This part covers the low iron foot of a turning X-ray gantry. Staff may step on it, and it is washed down daily.

Datum: the floor and the gantry's vertical axis.
- The foot's round deck, 296 mm in radius, carries a switching mat whose top is at 68 mm.
- From 150 mm behind the axis the foot rises at 15.6°; a lid and mat there add 5 mm, but only over a middle strip 196 mm wide. Beside it the iron is bare, for 157 mm to each side at the mat's lower end and 44 mm at its upper end.
- Threads: M4 on the centre line, 205 and 275 mm ahead of the axis; four M5, 89 mm to each side, 70 and 455 mm up the slope.
- A lip seal laps the top of the rear edge, 640 mm behind the axis, where the foot is 274 mm wide; just behind the edge it steps out to 300 mm.
- Moving parts pass over the deck at a height of 79 mm.
- It turns with the foot, must not drag on the floor, and must let no finger under its rim.
- A footstep must reach the mats.
- Volume: 200 a year.

Only 11 mm lie between the mat and the parts that sweep over it, so the cover has to be a thin skin that rests on the mats, not a shell that stands by itself. I vacuum form it from ABS with a 3 mm wall. Its top is at 71 mm, which leaves 8 mm, and on the deck a footstep presses straight through to the mat.

On the ramp that holds only where there is a mat. Beside one that is 196 mm wide the skin hangs at least 5 mm above bare iron, up to 157 mm wide on each side, and a foot set down there can bend it onto the iron without tripping a mat. So I ask the mat's designer to widen it to the foot's edges: 510 mm at its lower end and 284 mm at its upper end. Beside the lid it needs packing level with the lid, bonded to the iron. The casting's draft lets the iron fall away to the sides, so the packing is 5 mm thick next to the lid and up to 8 mm at the foot's edges. The mat is bonded to the lid alone, so that the two still lift off together. The skin is flat out to the foot's edges and rests on the wider mat without a change. Until that mat is in, a footstep on the ramp's sides isn't sure to trip one, so no gantry may go into use without it.

At 200 a year one forming tool is enough. The walls lean 3° to release, and the edges are rounded to 14 mm. The bend between deck and ramp has a radius of 120 mm. On the tool the ramp runs on past the open end, so trimming leaves a clean rear edge for the seal.

The plan tapers from about 640 mm across at the round end to 334 mm at the rear. The rim ends 7 mm above the floor: clear of it, yet too low for a finger.

At the rear end the seal closes only the top. At the sides the skin stands off the 300 mm wide iron by 13 mm near the floor and 4 mm at the top, and near the floor that would let a finger in. So on each side I bond a closed-cell foam strip inside the rear edge, 20 mm wide and as high as the skin. It is 28 mm thick at the bottom and 18 mm at the top, about 2 mm more than the room beside the 274 mm wide part of the foot, so it stays pressed against the iron.

The model, in build123d, is of the formed skin alone, without the foam strips:

```python
"""Foot cover."""

import math
from dataclasses import dataclass
from build123d import *

UP = (0, 0, 1)
CUT, KEEP = Mode.SUBTRACT, Mode.INTERSECT
CLEAR = {3: 3.4, 4: 4.5, 5: 5.5, 6: 6.6, 8: 9, 10: 11, 12: 13.5, 16: 18, 20: 22}
CAP_HEAD = {3: 5.5, 4: 7, 5: 8.5, 6: 10, 8: 13, 10: 16, 12: 18, 16: 24, 20: 30}
BUTTON = "ISO7380"
SUNK = "ISO10642"
SKIN = 3
PAINT = 0.06


@dataclass
class Screws:
    """A set of like screws. Each place lies under a head, with z along the way the screw comes out."""

    kind: str
    d: int
    length: int
    places: list

    @property
    def name(self):
        return f"{self.kind} M{self.d}x{self.length}"


def facing(point, way, along=None):
    return Location(Plane(origin=point, z_dir=way, x_dir=along or ((0, 1, 0) if abs(way[0]) > 0.9 else Vector(0, 1, 0).cross(Vector(way)) if abs(way[1]) < 0.9 else (1, 0, 0))))


def spots(way, points):
    return [facing(p, way) for p in points]


def polar(r, angle):
    return r * math.cos(math.radians(angle)), r * math.sin(math.radians(angle))


FLOOR = Location()
RISER_W = 300
FOOT_Z = 205
SOLE_Z = 12
RAMP_X = -640
RAMP_END = -150
DECK_Z = (48, 66)
HUB_R = 320
RAMP_ANGLE = 15.6
RAMP_LID_T = 3
RAMP, RAMP_SLOPE = Pos(RAMP_END, 0, DECK_Z[1]) * Rot(0, RAMP_ANGLE, 0), math.tan(math.radians(RAMP_ANGLE))
MAT_T = 2
COVER_Z = DECK_Z[1] + MAT_T
RAMP_SCREWS = Screws(BUTTON, 5, 16, [RAMP * Pos(x, y, RAMP_LID_T + MAT_T + SKIN + PAINT) for x in (-455, -70) for y in (-89, 89)])
FOOT_GAP = 7
FOOT_COVER_SCREWS = Screws(BUTTON, 4, 12, spots(UP, [(x, 0, COVER_Z + SKIN) for x in (205, 275)]))


def outline(*points):
    """A closed outline through corners (u, v) or (u, v, radius)."""
    with BuildSketch() as sketch:
        Polygon(*[p[:2] for p in points], align=None)
        for u, v, *radius in points:
            if radius:
                fillet(sketch.vertices().sort_by_distance((u, v, 0))[0], radius[0])
    return sketch.sketch


def block(x0, x1, y0, y1, z0, z1, mode=Mode.ADD):
    with Locations(((x0 + x1) / 2, (y0 + y1) / 2, (z0 + z1) / 2)):
        Box(abs(x1 - x0), abs(y1 - y0), abs(z1 - z0), mode=mode)


def rod(d, z0, z1, places=(FLOOR,), mode=Mode.ADD):
    """A cylinder from z0 to z1 along the z of each place."""
    with Locations(*[p * Pos(0, 0, (z0 + z1) / 2) for p in places]):
        Cylinder(d / 2, abs(z1 - z0), mode=mode)


def clearance(screws, grip, sink=0):
    """Holes for the shanks through the grip; counterbores or countersinks for the heads."""
    rod(CLEAR[screws.d], -grip, 0, screws.places, CUT)
    if screws.kind == SUNK:
        head = 1.12 * screws.d
        with Locations(*[p * Pos(0, 0, -head / 2) for p in screws.places]):
            Cone(0, head, head, mode=CUT)
    if sink:
        rod(CAP_HEAD[screws.d] + (1 if screws.d < 8 else 2), 0, sink, screws.places, CUT)


def hull(*wheels):
    """The outline of a belt round wheels (u, v, radius), taken counterclockwise; a negative radius is one that it passes with its back."""
    runs = []
    for (u0, v0, r0), (u1, v1, r1) in zip(wheels, wheels[1:] + wheels[:1]):
        out = math.degrees(math.atan2(v1 - v0, u1 - u0) - math.acos((r0 - r1) / math.hypot(u1 - u0, v1 - v0)))
        runs.append((out, Vector(u0, v0) + Vector(polar(r0, out)), Vector(u1, v1) + Vector(polar(r1, out))))
    edges = [Edge.make_line(a, b) for _, a, b in runs if (a - b).length > 0.01]
    for (u, v, r), (a0, _, p), (a1, q, _) in zip(wheels, runs[-1:] + runs, runs):
        wrap = (a1 - a0) % 360 if r > 0 else -((a0 - a1) % 360)
        edges.append(Edge.make_three_point_arc(p, Vector(u, v) + Vector(polar(r, a0 + wrap / 2)), q))
    face = Face(Wire(edges))
    return face if face.normal_at().Z > 0 else -face


def shell(body):
    """Adds a formed cover: its body less the room inside."""
    add(body())
    add(body(SKIN), mode=CUT)


def foot_cover_form(wall=0):
    """The cover as it lies on its tool: the ramp runs on past the cover's open end."""
    top, over = COVER_Z + SKIN - wall, (RAMP_LID_T + MAT_T + SKIN - wall) / math.cos(math.radians(RAMP_ANGLE))
    knee = RAMP_END + (DECK_Z[1] + over - top) / RAMP_SLOPE
    rear, half, r = RAMP_X - 40, RISER_W / 2 + 17, HUB_R + 1
    with BuildPart() as body:
        extrude(Plane.XY.offset(SOLE_Z - 15) * hull((0, 0, r - wall), (RAMP_X - 60, 0, half - 20 - wall)), FOOT_Z + 90, taper=3)
        extrude(Plane.XZ * outline((rear - 200, -20), (r + 10, -20), (r + 10, top), (knee, top, 120 + wall), (rear - 200, top + RAMP_SLOPE * (knee - rear + 200))), r + 10, both=True, mode=KEEP)
        fillet([e for e in body.edges() if min(v.Z for v in e.vertices()) > 50 and abs(e.position_at(0.5).Y) + abs(e.position_at(0.5).X) > 130], 14 - wall)
    return body.part


# Foam strips, bonded inside the rear edge after trimming, close its sides; they aren't drawn
with BuildPart() as cover:
    shell(foot_cover_form)
    block(RAMP_X, 400, -400, 400, FOOT_GAP, 400, KEEP)
    clearance(FOOT_COVER_SCREWS, SKIN)
    clearance(RAMP_SCREWS, SKIN + 1)

result = cover.part
```
